Lower half of the fork on which a glass lifter's suction frame turns from side to side.

- Datum: the axis of the upright turn pin, 40 mm in diameter.
- This half's upper face lies 70 mm below the middle of the fork. A matching half lies 70 mm above, and the same pin passes through both.
- It joins the rear face of a round steel plate, 260 mm across and 15 mm thick, whose centre is level with the fork's middle. That face stands 125 mm from the pin's axis.
- Load: a 600 kg pane hangs 300 mm in front of the pin. With its frame that makes 1.9 kNm, so 12 kN pushes across the pin here.
- The frame turns 90° each way by hand.
- Building sites, all weathers.
- 150 a year.

A flat plate on edge against the round one is all this needs: S355, 15 mm thick, laser-cut and welded on.

Where it meets the round plate it is 180 mm wide. At 70 to 85 mm below centre that plate is still 197 mm wide, so the weld can run round both ends with about 8 mm to spare. The outline keeps this width back to the pin and closes with a 90 mm radius round it.

Stress is low. 12 kN on a 40 mm pin in 15 mm of plate is 20 MPa, and beside the hole there are 140 x 15 mm of steel. The thickness is there for a long bearing on the pin and a stiff fork, since any lean at the pin is magnified at the pane.

The 40 mm hole is reamed after welding, in line with the upper half. Reamed beforehand, the two would be drawn apart by the weld and the pin wouldn't enter. The model shows the hole finished, so the laser must cut it at 38 mm instead, which leaves 1 mm a side to bore and ream.

The model, in CadQuery:

```python
"""Lower clevis."""

import cadquery as cq

MAIN_PIN = 40
CLEVIS_T = 15
CLEVIS_R = 90
DISC_N = 125


def clevis_plate():
    """The side-turn pin is at the origin; +y points to the pane."""
    return (
        cq.Workplane("XY")
        .moveTo(CLEVIS_R, 0)
        .lineTo(CLEVIS_R, DISC_N)
        .lineTo(-CLEVIS_R, DISC_N)
        .lineTo(-CLEVIS_R, 0)
        .threePointArc((0, -CLEVIS_R), (CLEVIS_R, 0))
        .close()
        .moveTo(0, 0)
        .circle(MAIN_PIN / 2)
        .extrude(CLEVIS_T)
    )


result = clevis_plate()
```
